Please design the end plate through which water enters the drive of a pool cleaner. It closes a sleeve, holds the inlet of a rubber tube, and is what the owner pulls to take that tube out, without tools.

Datum: the sleeve's lower end face, heights positive up the axis. The sleeve is 49.2 mm outside and 46.2 mm inside, with a shallow groove round its bore at +11 mm, about 0.4 mm deep. The rubber tube hangs below: its groove, 31.4 mm across and 1.7 mm wide, lies from -23.2 to -21.5, between shoulders of 37 and 33.6 mm. It must seal there.

The assembly turns in the cleaner's body, which has a 39.1 mm bore from -7.5 to -4.5, a flat seat at -4.5 and a 49.8 mm bore above it. Don't touch that seat.

Suction in the sleeve reaches 0.3 bar. We need 30,000 a year, for chlorinated water.

Clips that a hand releases again and again suit polypropylene, injection moulded with two slides behind the catches.

The plate is a stepped cup. Its flange, 2 mm thick, lies on the sleeve's end and stays 1.7 to 2.5 mm clear of the body's seat, as the swivel's end play allows. Suction does most of the holding: 0.3 bar on the ring between sleeve and rubber tube, about 1,000 mm², presses it home with 30 N. So the two clips can be light. They are 14 mm wide and catch by 0.35 mm. Each is 1.3 mm thick but curved with the sleeve, so its inner corners lie 1.4 mm from the neutral axis. Over a free length of 8 mm the catch strains them by 3 × 1.4 × 0.35 / 8², about 2.3 per cent, which polypropylene stands again and again.

The sleeve's end, with 0.3 mm a side in the body's wide bore, guides the turning assembly. A nose of 38.2 mm, which draft brings to 38.1 mm in the narrow bore, has 0.5 mm a side there, so it turns without binding. Its floor has a 30.4 mm hole and is 2 mm thick. Both sizes squeeze the rubber: by 0.5 mm on the radius and 0.3 mm along the axis. That makes the seal without another piece.

CAD program (build123d, mm):

```python
"""Inlet plate."""

import math
from build123d import *

draft = 0.6
seat = 43
inlet = 21
inlet_groove_r = 15.2
plate_t, plug_h, nose_r, seat_gap = 2, 3, 19.1, 2.5
clip_w, clip_z, clip_catch = 14, 11, 0.35  # the two clips of the inlet plate
sleeve_foot = seat + seat_gap + plate_t
sleeve_r = 24.6
sleeve_wall = 1.5


def inset_points(points, inset):
    """The corners of a closed line, moved inward."""
    ring = [Vector(*p) for p in points]
    turn = math.copysign(1, sum(a.cross(b).Z for a, b in zip(ring, ring[1:] + ring[:1])))
    moved = []
    for before, here, after in zip(ring[-1:] + ring, ring, ring[1:] + ring[:1]):
        m, n = (Vector(0, 0, turn).cross(way.normalized()) for way in (here - before, after - here))
        moved.append(here + (m + n) * (inset / (1 + m.dot(n))))
    return moved


def outline(*runs, inset=0, on=Plane.XZ):
    """A face bounded by corners (tuples) and smooth runs (lists); one run alone closes on itself."""
    runs = [run if isinstance(run, list) else [run] for run in runs]
    points = list(dict.fromkeys(p for run in runs for p in run))
    place = dict(zip(points, inset_points(points, inset)))
    edges = [Edge.make_spline([place[p] for p in run], periodic=len(runs) == 1) for run in runs if len(run) > 1]
    if len(runs) > 1:
        edges += [Edge.make_line(place[a[-1]], place[b[0]]) for a, b in zip(runs, runs[1:] + runs[:1]) if a[-1] != b[0]]
    return on * Face(Wire(edges))


def taper(depth):
    return depth * math.tan(math.radians(draft))


def rib_sections(*rows, turn=0):
    """Sections of a radial rib or slot, from rows of height, inner and outer radius, and half thickness."""
    return [outline((r0, -t), (r1, -t), (r1, t), (r0, t), on=Plane.XY.offset(z)).rotate(Axis.Z, turn) for z, r0, r1, t in rows]


floor, bore_r = inlet + 3 - sleeve_foot, sleeve_r - sleeve_wall
barb_r = bore_r - taper(clip_z) + clip_catch
with BuildPart() as clips:
    revolve(outline((bore_r - 1.6, 1), (bore_r - 0.25, 1), (bore_r - 0.35, clip_z - 0.9), (barb_r, clip_z - 0.3), (barb_r, clip_z + 0.3), (bore_r - 0.6, clip_z + 2.5), (bore_r - 1.45, clip_z + 2.5)), Axis.Z)
    loft(rib_sections((0, -30, 30, clip_w / 2), (clip_z + 3, -30, 30, clip_w / 2 - 0.3)), mode=Mode.INTERSECT)
with BuildPart() as plate:
    # A nose that passes through the body's narrow bore, a flange that suction presses on the sleeve's end, and a plug with two clips
    revolve(outline((inlet_groove_r, floor), (nose_r - 0.6, floor), (nose_r - 0.25, floor + 0.4), (nose_r, -plate_t), (sleeve_r - 0.2, -plate_t), (sleeve_r - 0.25, 0), (bore_r - 0.15, 0), (bore_r - 0.2, plug_h),
                    (bore_r - 1.7, plug_h), (bore_r - 1.8, 0), (nose_r - 1.7, 0), (nose_r - 2, floor + plate_t), (inlet_groove_r, floor + plate_t)), Axis.Z)
    add(clips.part)

result = plate.part
```
